The lid closes a robot's steering gearbox and holds the kingpin's upper bearing, 25 × 47 × 12 mm, which it must support against 2.7 kN radially; with the kingpin axis and the housing's top face as datum, that bearing spans z 3 to 15. A 42 mm gearmotor stands at x −49 with its face at z 6 (25 mm pilot, four M4 on a 35 mm circle, 286 N at the teeth), and a 5 mm pin on the gear, at radius 29 and rising to z 4.5, must be stopped at ±98° against 10 N m. Also at radius 29 sit two M5 × 0.5 switches over the pin at ±97° and two M3 encoder screws at ±45°; the housing, 117 × 90 mm in plan, offers M6 bolts at (20, ±37) and (−42, ±36) and 5 mm dowels at (−26, ±38), and 400 lids are needed yearly.

Gear mesh depends on the distance between bearing and motor, so both seats are bored in one set-up in a lid milled from 6061 plate, 15 mm thick.

The bearing is pressed from above into a 46.99 mm seat, onto a 3 mm shoulder, and ends flush with the top. Over 47 × 12 mm, 2.7 kN is only 4.8 MPa. The motor sits in a 43 mm recess 9 mm deep, on a 6 mm floor, and its screws are countersunk from below so that they stay out of the gears.

An arc groove in the underside, 7 mm wide and 5 deep, clears the stop pin; its ends stop it at 98°. There the pin presses with 10 / 0.029 = 345 N, about 15 MPa over its 4.5 mm of engagement. The switch threads open into this groove, so the switches face the pin directly.

Dowel holes of 5.02 mm slide over the housing's pins, and the bolt heads are sunk 3 mm.

The part in build123d (millimetres):

```python
"""Steering lid; origin on the kingpin axis, 30 below the housing's top face."""

import math
from build123d import *

PITCH = {2.5: 0.45, 3: 0.5, 4: 0.7, 5: 0.8, 6: 1}
CORE = {2.5: 2.05, 3: 2.5, 4: 3.3, 5: 4.2, 6: 5}
CLEAR = {2.5: 2.9, 3: 3.4, 4: 4.5, 5: 5.5, 6: 6.6}
SUNK = 2.24  # ISO 10642 head, in diameters
LEAD_IN = 0.5
BOTH = (-1, 1)
HANGING = (Align.CENTER, Align.CENTER, Align.MAX)


def ring_of(d, count, start=0):
    """Points on a pitch circle."""
    return [(d / 2 * math.cos(a), d / 2 * math.sin(a)) for a in (math.radians(start + 360 * k / count) for k in range(count))]


def level(z, up=1):
    """A face at height z that looks up or down, with the piece's own x and y."""
    return lambda x, y: Location((x, y, z), (0 if up > 0 else 180, 0, 0))


def spots(face, points):
    return [face(*p) for p in points]


def holes(face, points, d, depth, mouth=0):
    """Plain holes into a face; mouth is the diameter of a 90 degree countersink or lead-in."""
    with Locations(*spots(face, points)):
        Cylinder(d / 2, depth, align=HANGING, mode=Mode.SUBTRACT)
        if mouth:
            Cone(d / 2, mouth / 2, (mouth - d) / 2, align=HANGING, mode=Mode.SUBTRACT)


def tapped(face, points, m, depth, through=False):
    """Tapped holes; a blind one is drilled three pitches deeper."""
    holes(face, points, m, depth)
    if not through:
        holes(face, points, CORE[m], depth + 3 * PITCH[m])


def outline(points, plane=Plane.XY, radius=0):
    """A sketch through corners (u, v) or (u, v, corner radius)."""
    area = sum(a[0] * b[1] - b[0] * a[1] for a, b in zip(points, [*points[1:], points[0]]))
    with BuildSketch(plane) as sketch:
        Polygon(*(p[:2] for p in (points if area > 0 else points[::-1])), align=None)
        for p in points:
            if r := p[2] if len(p) > 2 else radius:
                fillet(sketch.vertices().sort_by_distance((*p[:2], 0))[0], r)
    return sketch.sketch


BEARINGS = {"6005": (25, 47, 12), "6202": (15, 35, 11), "688": (8, 16, 5), "626": (6, 19, 6), "6003": (17, 35, 10), "7907": (35, 55, 10)}
TIGHT = 0.01


def prism(sketch, z0, z1, mode=Mode.ADD):
    extrude(Pos(0, 0, z0) * sketch, z1 - z0, mode=mode)


HOUSING_H = 30
LID_T = 15
LID_TOP = HOUSING_H + LID_T
BOLT_SEAT = LID_TOP - 3
HOUSING_PLAN = [(41, -45, 28), (41, 45, 28), (-52, 45, 12), (-76, 18, 10), (-76, -18, 10), (-52, -45, 12)]
STEER_BOLTS = [(20, -37), (20, 37), (-42, -36), (-42, 36)]
STEER_DOWELS = [(-26, -38), (-26, 38)]
KING_BORE, KING_D, KING_W = BEARINGS["6005"]
KING_SEAT = KING_D - TIGHT
RING_SHOULDER = 41
STEER_MODULE = 1
GEAR_TEETH = 70
PINION_TEETH = 28
PINION_X = -STEER_MODULE * (GEAR_TEETH + PINION_TEETH) / 2
STOP_R = 29
STOP_ANGLE = 98
STOP_PIN = 5
SWITCHES = [ring_of(2 * STOP_R, 1, s * (STOP_ANGLE - 1))[0] for s in BOTH]  # inductive, set 0.5 over the pin: its edge trips them between 91 and 95 degrees, past the range and short of the stop
ENCODER_SCREWS = [p for p in ring_of(2 * STOP_R, 4, 45) if p[0] > 0]
GEARMOTOR_Z = 36
GEARHEAD_D = 42
GEARMOTOR_PILOT = 25
GEARMOTOR_SCREWS = ring_of(35, 4, 45)

with BuildPart() as lid:
    prism(outline(HOUSING_PLAN), HOUSING_H, LID_TOP)
    holes(level(LID_TOP), [(0, 0)], KING_SEAT, KING_W, KING_D + 2 * LEAD_IN)
    holes(level(LID_TOP), [(0, 0)], RING_SHOULDER, LID_T)
    holes(level(LID_TOP), [(PINION_X, 0)], GEARHEAD_D + 1, LID_TOP - GEARMOTOR_Z)
    holes(level(LID_TOP), [(PINION_X, 0)], GEARMOTOR_PILOT, LID_T)
    holes(level(HOUSING_H, -1), [(PINION_X + x, y) for x, y in GEARMOTOR_SCREWS], CLEAR[4], LID_T, SUNK * 4)
    with BuildSketch(Plane.XY.offset(HOUSING_H)):
        SlotArc(CenterArc((0, 0), STOP_R, -STOP_ANGLE + 2, 2 * STOP_ANGLE - 4, mode=Mode.PRIVATE), STOP_PIN + 2)
    extrude(amount=5, mode=Mode.SUBTRACT)
    holes(level(LID_TOP), STEER_BOLTS, CLEAR[6], LID_T)
    holes(level(LID_TOP), STEER_BOLTS, 11, LID_TOP - BOLT_SEAT)
    holes(level(LID_TOP), STEER_DOWELS, 5.02, LID_T)
    tapped(level(LID_TOP), SWITCHES, 5, LID_T - 4, through=True)
    tapped(level(LID_TOP), ENCODER_SCREWS, 3, LID_T - 4, through=True)

result = lid.part
```
